A loose pin, 11.8 mm long, slides up and down between two walls 12.0 mm apart inside a gripper. It is put in through a 4.1 mm hole in one wall, and this piece then closes the hole so that the pin can pass it on every stroke without catching. From a flat seat 10 mm across, sunk 1.8 mm into the outside, the hole runs 12.2 mm to the inner wall face. Its mouth is countersunk to 5.1 mm. Seat and wall each lie within 0.05 mm. An M3 set screw bears on the piece from the side, 3.7 mm from the seat. 400 a year.

The length is what matters. If the tip stands proud by more than the pin's 0.2 mm of float, the pin jams on it; if it lies deep, the pin can drift into the hole. The shank is 12.1 mm long, so its tip lies 0.1 mm behind the wall. With 0.05 mm on seat, wall and plug, it ends between 0.25 mm behind and 0.05 mm proud. In the worst case the pin still has 0.15 mm of its 0.2 mm of float.

A standard headed pin is too loose in length for this, so the plug is turned from 303 stainless bar, with tip and shoulder in one chucking. The shank is 4 mm across and slips into the hole. The head, 6 mm across, bears on the flat outside the countersink. It is 1 mm high and stays below the outer face. A 0.5 mm chamfer leads the tip in, and pushes the pin aside where the tip stands 0.05 mm proud, so that it doesn't catch.

The model, in build123d:

```python
"""Plug."""

from build123d import *

LEAD_IN = 0.5
PLUG_D, PLUG_L, PLUG_HEAD_D, PLUG_HEAD_H = 4, 12.1, 6, 1  # shank across and long, head across and high
ON_FLOOR = (Align.CENTER, Align.CENTER, Align.MIN)

with BuildPart() as plug:
    Cylinder(PLUG_HEAD_D / 2, PLUG_HEAD_H, align=ON_FLOOR)
    chamfer(plug.edges().sort_by(Axis.Z)[-1], LEAD_IN)
    Cylinder(PLUG_D / 2, PLUG_L, align=(Align.CENTER, Align.CENTER, Align.MAX))
    chamfer(plug.edges().sort_by(Axis.Z)[0], LEAD_IN)

result = plug.part
```
